This is the lower half of a free knee hinge, bending from 0 to 120°, on a walking assist. From the knee axis: a 10 mm bush runs on the pin, between two 20 × 0.5 mm washers in an 11.2 mm gap. The upper half surrounds the hinge at 14.5 mm radius. Its cover ends in a 16 mm radius, with its face 3.6 mm outside the link's. With the knee straight, a 4 mm rubber cord, which rests 17.2 mm out on a line 40° above forward, must be met. The shank link starts 26 mm below: a channel 25.6 × 6.3 mm inside and 28 × 10 outside, with 1.5 mm lips notched for M3 screws 9.5 mm either side of the middle, at 34 and 50 mm. A clamp plate lies behind the lips. Sideways, 3 N m acts at the link's upper end. Hands and clothing touch it; 200 yearly.

Hinge eye, stop and link joint fit in one piece of 6061-T6, milled from both sides, then tumbled and polished because hands touch it.

The eye is 10 mm thick with a 14 mm radius, 0.5 mm clear of the upper half. In front, a nose reaches 18.5 mm and lands on the cord. A wedge on the face comes level with the cover. Its sloping edge lies 16.5 mm from the axis, so it clears the cover's round end by 0.5 mm.

A tang, 30 mm long and 25.3 × 5.7 mm, fills the channel and lies on the lips. Its four M3 threads draw the clamp plate up, so the lips are squeezed and the link's face isn't. Across a screw pair and the 12 mm window, 3 N m gives at most 3,000 / 39.5 mm³ = 76 MPa. The window and a pocket behind the head save weight.

The model, in build123d:

```python
"""Shank head."""

import math
from build123d import *

KNEE_FLEXION = 120
SLIP = 0.1
SECTION_PLAY = 0.3  # for all that fits in or round the extruded section
INSIDE_R = 3.2
BEVEL = 1
BAR_W = 28
BAR_T = 10
BAR_WALL = 1.2
BAR_LIP = 1.5
BAR_RIB_H = 1
BAR_Z = 1.5
BAR_FACE = BAR_Z + BAR_T
CHANNEL_W, CHANNEL_FLOOR, CHANNEL_ROOF = BAR_W - 2 * BAR_WALL, BAR_Z + BAR_LIP, BAR_FACE - BAR_RIB_H - BAR_WALL
KNEE_W = 32
KNEE_COVER_T, APRON_TIP_R = 3, 1
WASHER_T = 0.5
KNEE_FACE = BAR_FACE + WASHER_T + SLIP
KNEE_BUSH_D = 10
NOSE_R = 18.5
NOSE_ANGLE = 40
HEAD_GAP = 0.5
LINK_FROM = 26
TANG_L = 30
TANG_RELIEF_R = 1.7
TANG_SCREW_X = 9.5
TANG_SCREW_SPAN = 16
TANG_CLAMP_AT = 16
TANG_WINDOW_W, TANG_WINDOW_L = 12, 20  # in the tang and its clamp
HEAD_POCKET_AT, HEAD_POCKET_W, HEAD_POCKET_L, HEAD_POCKET_DEPTH = 17.5, 21, 11, 8


def sin(angle):
    return math.sin(math.radians(angle))


def cos(angle):
    return math.cos(math.radians(angle))


def polar(radius, angle):
    return radius * cos(angle), radius * sin(angle)


def corners_near(sketch, *points):
    return [sketch.vertices().sort_by_distance((*point, 0))[0] for point in points]


def outline(points, plane=Plane.XY):
    with BuildSketch(plane) as sketch:
        with BuildLine():
            Polyline(*points, close=True)
        make_face()
    return sketch.sketch


def disc(radius, start):
    """A circle whose edge starts at that angle, away from the corners that get blended."""
    with BuildSketch() as sketch:
        with Locations(Rot(0, 0, start)):
            Circle(radius)
    return sketch.sketch


TANG_SCREWS = [(side * TANG_SCREW_X, end * TANG_SCREW_SPAN / 2 - TANG_CLAMP_AT) for end in (1, -1) for side in (-1, 1)]  # from the link's upper end
TANG_W = CHANNEL_W - SECTION_PLAY
TANG_FLOOR = CHANNEL_FLOOR
TANG_TOP = CHANNEL_ROOF - 2 * SECTION_PLAY


def tang_outline(length):
    """Relieved at the root, so that the bar's end reaches the shoulder."""
    with BuildSketch() as sketch:
        Rectangle(TANG_W, length, align=(Align.CENTER, Align.MAX))
        chamfer(sketch.vertices().group_by(Axis.Y)[0], BEVEL)
        with Locations(*[(side * TANG_W / 2, -TANG_RELIEF_R) for side in (-1, 1)]):
            Circle(TANG_RELIEF_R, mode=Mode.SUBTRACT)
    return sketch.sketch


def tang(length):
    """A plug for the bar's channel, running down from y = 0. It lies on the lips."""
    with BuildPart() as plug:
        extrude(Pos(0, 0, TANG_FLOOR) * tang_outline(length), TANG_TOP - TANG_FLOOR, dir=(0, 0, 1))
    return plug.part


def shank_head_outline():
    half, rise = BAR_W / 2, math.sqrt(NOSE_R ** 2 - (BAR_W / 2) ** 2)
    with BuildSketch() as sketch:
        add(disc(NOSE_R, 180))
        add(outline([(0, 0), (0, -LINK_FROM), (2 * NOSE_R, -LINK_FROM), polar(2 * NOSE_R, NOSE_ANGLE)]), mode=Mode.INTERSECT)
        Circle(half)
        Rectangle(BAR_W, LINK_FROM, align=(Align.CENTER, Align.MAX))
        fillet(corners_near(sketch, (half, -rise)), 2 * INSIDE_R)
    return sketch.sketch


def tang_window():
    with BuildSketch() as sketch:
        with Locations((0, -TANG_CLAMP_AT)):
            RectangleRounded(TANG_WINDOW_W, TANG_WINDOW_L, INSIDE_R)
    return sketch.sketch


def apron_outline():
    """The wedge that carries the cover's face on below the pivot; in full flexion its upper edge lies beside the cover's rear edge."""
    off, slope = KNEE_W / 2 + HEAD_GAP, 180 - KNEE_FLEXION
    rear, front = (off - LINK_FROM * sin(slope)) / cos(slope), (BAR_W / 2 * cos(slope) - off) / sin(slope)
    with BuildSketch() as sketch:
        add(outline([(rear, -LINK_FROM), (BAR_W / 2, -LINK_FROM), (BAR_W / 2, front)]))
        fillet(corners_near(sketch, (rear, -LINK_FROM), (BAR_W / 2, front)), APRON_TIP_R)
    return sketch.sketch


def head_pocket():
    with BuildSketch(Plane.XY.offset(BAR_Z)) as sketch:
        with Locations((0, -HEAD_POCKET_AT)):
            RectangleRounded(HEAD_POCKET_W, HEAD_POCKET_L, INSIDE_R)
    return sketch.sketch


with BuildPart() as head:
    extrude(Pos(0, 0, BAR_Z) * shank_head_outline(), BAR_T, dir=(0, 0, 1))
    extrude(Pos(0, 0, BAR_FACE) * apron_outline(), KNEE_FACE + KNEE_COVER_T - BAR_FACE, dir=(0, 0, 1))
    extrude(head_pocket(), HEAD_POCKET_DEPTH, mode=Mode.SUBTRACT)
    with Locations((0, -LINK_FROM)):
        add(tang(TANG_L))
        with Locations(*TANG_SCREWS):
            Hole(3 / 2)
    extrude(Pos(0, -LINK_FROM) * tang_window(), TANG_TOP, dir=(0, 0, 1), mode=Mode.SUBTRACT)
    Hole(KNEE_BUSH_D / 2)

result = head.part
```
